- Job: closes the larger service opening of a robot station's control cabinet. One person takes it off for service.
- Datum: centre of the opening, which is 784 mm wide and 500 mm high in a 3 mm steel wall.
- Two studs in the wall, 352 mm to each side and 261 mm up: neck 4.5 mm, head 8 mm, with 2.3 mm between wall and head.
- Four M5 nuts in the wall, on 806 × 420 mm.
- A bought recessed grip snaps into a 130 × 140 mm opening and reaches 40 mm in.
- Cooling air for a 120 mm fan in another wall enters here.
- An earth lead with an M6 eye must be attached inside.
- Indoors, dust and oil mist, 10 to 40 °C.
- 40 a year.

The door carries only its own weight, so a flat sheet will do. I laser-cut it from 1.9 mm S235 and powder coat it. That slides under the stud heads, with 0.4 mm left for coating and play, and keeps the door near 6 kg.

The sheet is 828 × 544 mm, lapping the opening by 22 mm all round. The side screws then sit 11 mm from the sheet's edge and 11 mm outside the opening.

Two keyholes let the door hang before any screw goes in. Their 9.5 mm holes pass the 8 mm heads. The door then drops 8 mm, and 5 mm slots close round the necks.

Air enters through two columns of eleven slots, each 70 × 6 mm, about 90 cm² in all. They lie in the upper half, beside the grip's opening. They have no filter, so dust and mist can come in with the air. A 6 mm hole near the lower edge takes a pressed earth stud.

The model, in CadQuery:

```python
"""Wide door, drawn in the station's coordinates: the opening's centre lies at (500, 1004, 370) on the wall's outer face.

Z is up and -X points out of the cabinet. On the door's plane u runs along +Y and v runs down.
"""

import cadquery as cq

PEDESTAL_LEFT = 500
DOOR_T, DOOR_LAP, DOOR_H, DOOR_Z = 1.9, 22, 500, 370  # service doors
WIDE_DOOR = (1004, 784)  # middle (y) and width
DOOR_VENTS, DOOR_GRIP = (900, 500), (1205, 500)  # in the wide door (y, z)
DOOR_GRIP_SIZE = (130, 140)
HANGER, KEYHOLE_LIFT = (4.5, 8), 8  # the doors hang on studs: neck and head
SCREW_HOLE, STUD_HOLE = 5.5, 6


def corners(across, along):
    return [(u * across / 2, v * along / 2) for u, v in ((1, 1), (-1, 1), (-1, -1), (1, -1))]


middle, width = WIDE_DOOR
plane = cq.Plane(origin=(PEDESTAL_LEFT, middle, DOOR_Z), xDir=(0, 1, 0), normal=(-1, 0, 0))
vents = (DOOR_VENTS[0] - middle, DOOR_Z - DOOR_VENTS[1])
grip = (DOOR_GRIP[0] - middle, DOOR_Z - DOOR_GRIP[1])
hangers = [(side * (width / 2 - 40), -(DOOR_H + DOOR_LAP) / 2) for side in (-1, 1)]
vent_slots = [(vents[0] + side * 50, vents[1] + row * 12) for side in (-1, 1) for row in range(-5, 6)]

neck, head = HANGER
grip_opening = (
    cq.Workplane(plane)
    .center(*grip)
    .rect(*DOOR_GRIP_SIZE)
    .extrude(DOOR_T)
    .edges("|X")
    .fillet(12)
)

sheet = (
    cq.Workplane(plane)
    .rect(width + 2 * DOOR_LAP, DOOR_H + 2 * DOOR_LAP)
    .extrude(DOOR_T)
    .edges("|X")
    .fillet(8)
    # keyholes
    .pushPoints([(u, v + KEYHOLE_LIFT / 2 + 0.25) for u, v in hangers])
    .slot2D(KEYHOLE_LIFT + neck + 0.5, neck + 0.5, 90)
    .cutBlind(DOOR_T)
    .pushPoints([(u, v + KEYHOLE_LIFT) for u, v in hangers])
    .circle(head / 2 + 0.75)
    .cutBlind(DOOR_T)
    # vents
    .pushPoints(vent_slots)
    .slot2D(70, 6)
    .cutBlind(DOOR_T)
    # door screws
    .pushPoints(corners(width + DOOR_LAP, DOOR_H - 80))
    .circle(SCREW_HOLE / 2)
    .cutBlind(DOOR_T)
    # earth stud
    .pushPoints([(0, DOOR_H / 2 - 25)])
    .circle(STUD_HOLE / 2)
    .cutBlind(DOOR_T)
    .cut(grip_opening)
)

result = sheet
```
